This pinion takes a servo motor's torque into a planetary gearbox. All distances run forward from the motor's mounting face.

- Motor shaft: plain, 32 mm across, reaching 58 mm forward.
- Three planets, module 1.5, 27 teeth, on a 67.5 mm circle, lie from 113 to 149 mm. The fixed ring has 72 teeth, and the ratio must be 5:1.
- Ball bearing 40 x 80 x 18, from 52 to 70 mm, to be held axially on this part.
- Shaft seal for 50 mm, from 39 to 47 mm.
- Planet carrier: turns round this part and leaves it a room 34 mm across, from 79 to 150 mm, where the carrier's floor closes it.
- With the motor bolted on, a tool reaches in only through a side hole. It is 19 mm forward and its line passes 24 mm from the axis.
- 120 N m peak, 3,000 rpm, both directions, without play on the shaft.
- The shop hobs gears but can't grind their flanks. It makes 40 a year.

A 72-tooth ring and a ratio of 5 give 18 teeth. They are hobbed in 16MnCr5, case hardened and left unground, thinned by 0.1 mm for backlash. Behind the 37 mm of teeth a neck of 22.5 mm, below the tooth roots, lets the hob run out. At 120 N m it sees 54 MPa in shear.

A key would leave play when the motor reverses, so the rear end is a split clamp, 68 mm across and 22 long. One M10 screw of class 12.9 closes it, 24 mm off the axis, where the side hole points. At 40 kN of preload and 0.12 friction it grips 0.12 x 40,000 x 0.032 = 154 N m. The 4 mm slit runs 27 mm deep into a narrower waist, which lets the clamp close.

The bearing sits on a 40.02 mm seat between a 50 mm shoulder and a circlip groove. That shoulder is also the seal's track. The 32 mm bore is 52 mm deep and ends 2 mm beyond the shaft.

The part in CadQuery (millimetres):

```python
"""Sun gear. z starts at the toothed end and runs back to the motor, whose mounting face is at z = 148.9; the side hole is on the +x side.

X_... are places along the whole machine, rising towards the motor; this part's z = 0 is at X_SUN.
"""

import math
import cadquery as cq

JOURNAL = 0.02  # m5, over the bearing's bore; the bearing has C3 clearance
EDGE = 0.5  # chamfer on the outline's outer corners; the bore's mouth and the grooves have none
CLEAR = 11  # M10
HEAD = 16  # M10, ISO 4762


def polar(radius, angle):
    return radius * math.cos(math.radians(angle)), radius * math.sin(math.radians(angle))


X_BARREL_END = 710
COLLAR_T = 27
SEAL_50 = (50, 72, 8)
BEARING_6208 = (40, 80, 18)  # bore, outer, width
BEARING_6210 = (50, 90, 20)
HOUSING_L = 240
X_HOUSING = X_BARREL_END + COLLAR_T
X_PLATE_FACE = X_HOUSING + HOUSING_L
PLATE_T = 27
X_GEARBOX = X_PLATE_FACE + PLATE_T
MODULE = 1.5
SUN_TEETH = 18
BACKLASH = 0.1
GEAR_PILOT = 3
NOSE_PILOT = 5
NOSE_L = 36
ANNULUS_L = 47
X_NOSE = X_GEARBOX - NOSE_PILOT
X_ANNULUS = X_GEARBOX + NOSE_L
X_OUT_BEARING = X_NOSE + 12
CHEEK_T = 11
SHOULDER = (58, 2)
PLANET_W = 36
PLANET_WASHER = (20, 35, 1)
POST_L = PLANET_W + 2 * PLANET_WASHER[2] + 0.2
X_POSTS = X_OUT_BEARING + BEARING_6210[2] + SHOULDER[1] + CHEEK_T
X_PLANET = X_POSTS + (POST_L - PLANET_W) / 2
COVER_L = 41
ADAPTER_L = 66
ADAPTER_PILOT = 4
MOTOR_SHAFT = (32, 58)
X_COVER = X_ANNULUS + ANNULUS_L - GEAR_PILOT
X_ADAPTER = X_COVER + GEAR_PILOT + COVER_L - ADAPTER_PILOT
X_MOTOR = X_ADAPTER + ADAPTER_PILOT + ADAPTER_L
SUN_W, CLAMP_D, CLAMP_L, CLAMP_OFFSET, CLAMP_SLIT, CLAMP_SCREW = 37, 68, 22, 24, 4, (10, 25)
X_SUN = X_PLANET
X_CLAMP = X_MOTOR - 8 - CLAMP_L
SUN_L = X_CLAMP + CLAMP_L - X_SUN
SUN_JOURNAL, SUN_SHOULDER = X_ADAPTER - 6 - X_SUN, X_ADAPTER + BEARING_6208[2] - X_SUN
CIRCLIP_40 = (37.5, 1.85)  # DIN 471: the groove's floor and width
JOURNAL_6208 = BEARING_6208[0] + JOURNAL

# Grooves: floor, start, end
SUN_NECK = (22.5, SUN_W, SUN_W + 18)  # the hob runs out here
SUN_CLIP_GROOVE = (CIRCLIP_40[0], X_ADAPTER - X_SUN - CIRCLIP_40[1], X_ADAPTER - X_SUN)
SUN_WAIST = (40, SUN_L - CLAMP_L - 6, SUN_L - CLAMP_L)  # lets the clamp close
SUN_BORE = (MOTOR_SHAFT[0], X_CLAMP + CLAMP_L - X_MOTOR + MOTOR_SHAFT[1] + 2)
SLIT_L = SUN_L - SUN_WAIST[1] - 1
CLAMP_SEAT = 9  # from the slit's middle to the screw's head
CLAMP_TAP_L = 26


def turned_blank():
    tip, journal, seal, clamp = MODULE * (SUN_TEETH + 2) / 2, JOURNAL_6208 / 2, SEAL_50[0] / 2, CLAMP_D / 2
    outline = [
        (0, 0),
        (tip - EDGE, 0),
        (tip, EDGE),
        (tip, SUN_NECK[1]),
        (SUN_NECK[0] / 2, SUN_NECK[1]),
        (SUN_NECK[0] / 2, SUN_NECK[2]),
        (tip, SUN_NECK[2]),
        (tip, SUN_JOURNAL),
        (journal - EDGE, SUN_JOURNAL),
        (journal, SUN_JOURNAL + EDGE),
        (journal, SUN_CLIP_GROOVE[1]),
        (SUN_CLIP_GROOVE[0] / 2, SUN_CLIP_GROOVE[1]),
        (SUN_CLIP_GROOVE[0] / 2, SUN_CLIP_GROOVE[2]),
        (journal, SUN_CLIP_GROOVE[2]),
        (journal, SUN_SHOULDER),
        (seal - EDGE, SUN_SHOULDER),
        (seal, SUN_SHOULDER + EDGE),
        (seal, SUN_WAIST[1]),
        (SUN_WAIST[0] / 2, SUN_WAIST[1]),
        (SUN_WAIST[0] / 2, SUN_WAIST[2]),
        (clamp - EDGE, SUN_WAIST[2]),
        (clamp, SUN_WAIST[2] + EDGE),
        (clamp, SUN_L - EDGE),
        (clamp - EDGE, SUN_L),
        (0, SUN_L),
    ]
    return cq.Workplane("XZ").polyline(outline).close().revolve(360, (0, 0, 0), (0, 1, 0))


def tooth_flank(teeth, low, high, thinner):
    """(radius, angle from the tooth's middle) along a 20 degree involute, radial below the base circle."""
    pitch = MODULE * teeth / 2
    base = pitch * math.cos(math.radians(20))
    involute = lambda r: math.sqrt(max((r / base) ** 2 - 1, 0)) - math.acos(min(base / r, 1))
    half = (math.pi * MODULE / 2 - thinner) / (2 * pitch) + involute(pitch)
    return [(r, math.degrees(half - involute(r))) for r in [low] + [base + (high - base) * k / 4 for k in range(5)]]


def gear_gap(teeth):
    """What the hob takes out of the blank between two teeth."""
    low, high = MODULE * (teeth / 2 - 1.25), MODULE * (teeth / 2 + 1) + 0.1
    flank, step = tooth_flank(teeth, low, high, BACKLASH), 360 / teeth
    near = [polar(r, a) for r, a in flank]
    far = [polar(r, step - a) for r, a in flank]
    return (
        cq.Workplane("XY")
        .moveTo(*near[0])
        .lineTo(*near[1])
        .spline(near[2:], includeCurrent=True)
        .threePointArc(polar(high, step / 2), far[-1])
        .spline(far[-2:0:-1], includeCurrent=True)
        .lineTo(*far[0])
        .threePointArc(polar(low, step / 2), near[0])
        .close()
        .extrude(SUN_W)
    )


sun = turned_blank()

gap = gear_gap(SUN_TEETH)
for k in range(SUN_TEETH):
    sun = sun.cut(gap.rotate((0, 0, 0), (0, 0, 1), k * 360 / SUN_TEETH))

# Bore for the motor's shaft
sun = sun.cut(cq.Workplane("XY", origin=(0, 0, SUN_L)).circle(SUN_BORE[0] / 2).extrude(-SUN_BORE[1]))

# Clamp screw: notch for the head, clearance hole, tapped hole
clamp_z = SUN_L - CLAMP_L / 2
seat = cq.Workplane("YZ", origin=(CLAMP_SEAT, CLAMP_OFFSET, clamp_z))
clamp_notch = seat.center(CLAMP_L / 2, 0).slot2D(CLAMP_L + HEAD + 1, HEAD + 1).extrude(CLAMP_D / 2)
clamp_hole = (
    cq.Workplane("YZ", origin=(CLAMP_SEAT, CLAMP_OFFSET, clamp_z))
    .circle(CLEAR / 2)
    .extrude(-CLAMP_SEAT)
)
clamp_tap = (
    cq.Workplane("YZ", origin=(-CLAMP_SLIT / 2, CLAMP_OFFSET, clamp_z))
    .circle(CLAMP_SCREW[0] / 2)
    .extrude(-CLAMP_TAP_L)
)
sun = sun.cut(clamp_notch).cut(clamp_hole).cut(clamp_tap)

# Slit, on the +y side only
slit = cq.Workplane("XZ", origin=(0, 0, SUN_L)).slot2D(2 * SLIT_L, CLAMP_SLIT, 90).extrude(-CLAMP_D)
sun = sun.cut(slit)

result = sun
```
